Dust must be kept off the two hardened tracks in a rail's groove, and the tracks need a film of oil, at up to 4 m/s. From the rail's centreline the groove's mouth lies at 10 mm and is 8 mm wide; its flanks run in at 45 degrees to a floor 3 mm wide at 7.5 mm, which a brake grips and which should not be wiped with oil. The wiper sits in a pocket 4 mm wide along the rail, with 8 mm of straight height, open at 10.6 mm and closed at 17 mm. The yearly need is 1,600.

Wool felt holds oil and gives way, so it can press on the tracks without a spring. It comes as a 4 mm strip, and a steel-rule die cuts the outline in one stroke, which is cheap at 1,600 a year.

The piece is 8 mm high and 9 mm long, from the pocket's back at 17 mm to a nose at 8 mm. The nose has the groove's 45 degree flanks, but is drawn 0.4 mm larger at top and bottom, so it is squeezed against both tracks. Its tip ends 0.5 mm short of the floor and leaves the brake's face alone. With its back against the pocket's end, the felt can't retreat from the pressure. Once the nose is worn, a new piece goes in.

CAD program (FreeCAD, mm):

```python
"""Felt."""

import FreeCAD as App
import Part
from FreeCAD import Vector

RAIL_W = 20
GROOVE_W, GROOVE_DEPTH = 8, 2.5  # flanks at 45 degrees
GROOVE_Y = RAIL_W / 2 - GROOVE_DEPTH
GROOVE_FLOOR_W = GROOVE_W - 2 * GROOVE_DEPTH
ROLLER_TIP_GAP = 0.5  # the felt's tip, like that of the rail's rollers, stays so far clear of the groove's floor
FELT_T, FELT_H, FELT_BACK, FELT_PRESS = 4, 8, 17, 0.4


def felt_corners():
    """The felt, in x from the rail's centreline and in y from the middle of the groove's height; z runs along the rail. Its nose stands a little into the tracks."""
    half = [(GROOVE_Y + ROLLER_TIP_GAP, GROOVE_FLOOR_W / 2 + ROLLER_TIP_GAP + FELT_PRESS), (RAIL_W / 2 - FELT_PRESS, FELT_H / 2), (FELT_BACK, FELT_H / 2)]
    return [(y, -z) for y, z in half] + half[::-1]


corners = [Vector(x, y, 0) for x, y in felt_corners()]
felt = Part.Face(Part.makePolygon(corners + corners[:1])).extrude(Vector(0, 0, FELT_T))

result = felt
Part.show(result)
```
